Above a pool robot's pump the water leaves upward through a round duct, and an impeller turns below at 2,800 rpm. We need a guard over it that a 12 mm test finger cannot pass and that hinders the flow as little as possible. Make 4,000 a year.

Datum: the duct's axis, with z 0 on the flange that the guard sits on. That flange is 112 mm across and 2 mm thick, and the duct is 82 mm in bore. Three 2.9 x 13 tapping screws go through guard and flange into the shell, on a 50 mm radius at 90, 210 and 330 degrees. Two 4 mm air holes in the shell, on the same radius at 30 and 150 degrees, must stay open. Just below, the duct's vanes meet in a ring, 10 mm in bore. Turned over, the robot may rest on the guard with 105 N. Sun and chlorine act on it.

Twelve radial ribs, 1.8 mm thick, and three rings divide the opening. The rings lie at radii 7, 22 and 32.5 mm. Between the outer two, and between the last ring and the duct, the gaps are 8.5 and 8.7 mm. Nearer the middle the gap is 13 mm, but there the ribs stand at most 9.2 mm apart. The centre hole is 12 mm at the foot, which alone would not surely stop the finger; the 10 mm ring below it does. About three quarters of the opening stays free.

The ribs stand on edge, 6 mm high, so they are stiff against a robot that rests on them and thin in the flow. The whole guard is only 7 mm high.

ASA suits sun and pool water. Every rib and ring narrows upward, so the form lies in one mould half and a flat plate shuts it. The 2.5 mm flange matches the 112 mm seat, with 3.4 mm screw holes and two 4 mm holes for the air.

CAD program (FreeCAD, mm):

```python
"""Outlet cover. Flanged duct with radial ribs and three rings that keep fingers out.

z is measured up from the ground under the robot: the brief's z 0, the flange that the guard sits on, is z 263 here.
"""

import math
import FreeCAD as App
import Part
from FreeCAD import Vector

DRAFT = 0.6  # degrees on mouldings
THIN = 2.5  # the guard's flange and duct wall
CLEAR_SMALL = 3.4
TURRET_Z = 261
BLEED_D, BLEED_ANGLES = 4, (30, 150)  # air leaves the shell here as the robot sinks
DUCT_D = 82
OUTLET_D = 112
OUTLET_TOP = 270
OUTLET_RIBS = 12
OUTLET_SCREW_R = 50


def lean(length, angle=DRAFT):
    """How far a drafted face moves over a length."""
    return abs(length) * math.tan(math.radians(angle))


def polar(r, angle):
    return r * math.cos(math.radians(angle)), r * math.sin(math.radians(angle))


def turned(profile):
    """A profile of (radius, z) corners, revolved about z."""
    points = [Vector(r, 0, z) for r, z in profile]
    face = Part.Face(Part.makePolygon(points + points[:1]))
    return face.revolve(Vector(0, 0, 0), Vector(0, 0, 1), 360)


def rib(a, b, t, z0, z1, draft=DRAFT):
    """A rib along x from a to b, t thick at its root z0."""
    sections = []
    for z in (z0, z1):
        s = lean(z - z0, draft)
        y = t / 2 - s
        points = [Vector(a + s, -y, z), Vector(b - s, -y, z), Vector(b - s, y, z), Vector(a + s, y, z)]
        sections.append(Part.makePolygon(points + points[:1]))
    return Part.makeLoft(sections, True, True)


BLEEDS = [polar(OUTLET_SCREW_R, angle) for angle in BLEED_ANGLES]

r, foot = DUCT_D / 2 + 1, TURRET_Z + 2
cover = turned([(r + 0.2, foot), (OUTLET_D / 2, foot), (OUTLET_D / 2 - 0.06, foot + THIN), (r + THIN + 0.3, foot + THIN), (r + THIN, OUTLET_TOP - 0.6), (r + THIN - 0.6, OUTLET_TOP), (r + 0.4, OUTLET_TOP)])

spoke = rib(6, r + 1, 1.8, foot, OUTLET_TOP - 1)
spokes = [spoke.rotated(Vector(0, 0, 0), Vector(0, 0, 1), k * 360 / OUTLET_RIBS) for k in range(OUTLET_RIBS)]
cover = cover.fuse(spokes).removeSplitter()

for ring in (7, 22, 32.5):
    hoop = turned([(ring - 1, foot), (ring + 1, foot), (ring + 0.8, OUTLET_TOP - 2), (ring - 0.8, OUTLET_TOP - 2)])
    cover = cover.fuse(hoop).removeSplitter()

holes = []
for angle in (90, 210, 330):
    x, y = polar(OUTLET_SCREW_R, angle)
    holes.append(Part.makeCylinder(CLEAR_SMALL / 2, THIN, Vector(x, y, foot)))
for x, y in BLEEDS:
    holes.append(Part.makeCone(BLEED_D / 2 - lean(THIN, 1), BLEED_D / 2, THIN, Vector(x, y, foot)))
cover = cover.cut(holes).removeSplitter()

result = cover
Part.show(result)
```
